A porous getter pill, 6.8 mm across and 5.8 mm high, keeps the sealed room of a vacuum gauge empty for life, and this part houses it on the outside of the room's cover. The cover, of nickel alloy 625, has a seat 9 mm across and 2.5 mm deep with a 2 mm vent in its floor; over the vent lies a wire-mesh pad 7 mm across, 1.5 mm thick when free, which is to be squeezed to 1.2 mm so that the pill cannot rattle. Above the cover's outer face the part may use a 12 mm circle up to a circuit board at 9.9 mm, it carries one atmosphere from outside, and the pill is activated by heat applied through it while the room is still on the pump, just before it is pinched off; build rate 3,000 a year.

The pill can only be heated from outside, so it should touch metal that passes the heat on. The cup's bore is 7 mm deep: 5.8 mm for the pill and 1.2 mm for the squeezed mesh. The mesh then presses the pill against the roof and keeps its grit from the vent.

The bore is 7 mm across, which leaves the pill 0.1 mm a side. Outside, the cup is 8.94 mm, a close fit in the 9 mm seat for a weld round its foot. The wall comes to 0.97 mm and the roof is 1 mm. Air pressure puts about 1.24 × 0.1 × 3.5² / 1² = 1.5 MPa in the roof, so it is far from bending.

At 8 mm high, the cup stands 5.5 mm out of the cover and stays 4.4 mm below the board.

I turn it in one piece from alloy 625. It has no seam to leak, matches the cover at the weld and stands the activation heat.

The model, in OpenSCAD:

```openscad
// Getter cup, open end down. z = 0 is the floor of the cover's seat, 2.5 mm below the cover's outer face.

$fn = 96;

BRAZE_GAP = 0.06;
CUP_D = 9;
CUP_BORE = 7;
CUP_H = 8;
CUP_ROOF = 1;
eps = 0.01;

module rod(d, z0, z1) {
    translate([0, 0, z0])
        cylinder(d = d, h = z1 - z0);
}

difference() {
    rod(CUP_D - BRAZE_GAP, 0, CUP_H);
    rod(CUP_BORE, -eps, CUP_H - CUP_ROOF);
}
```
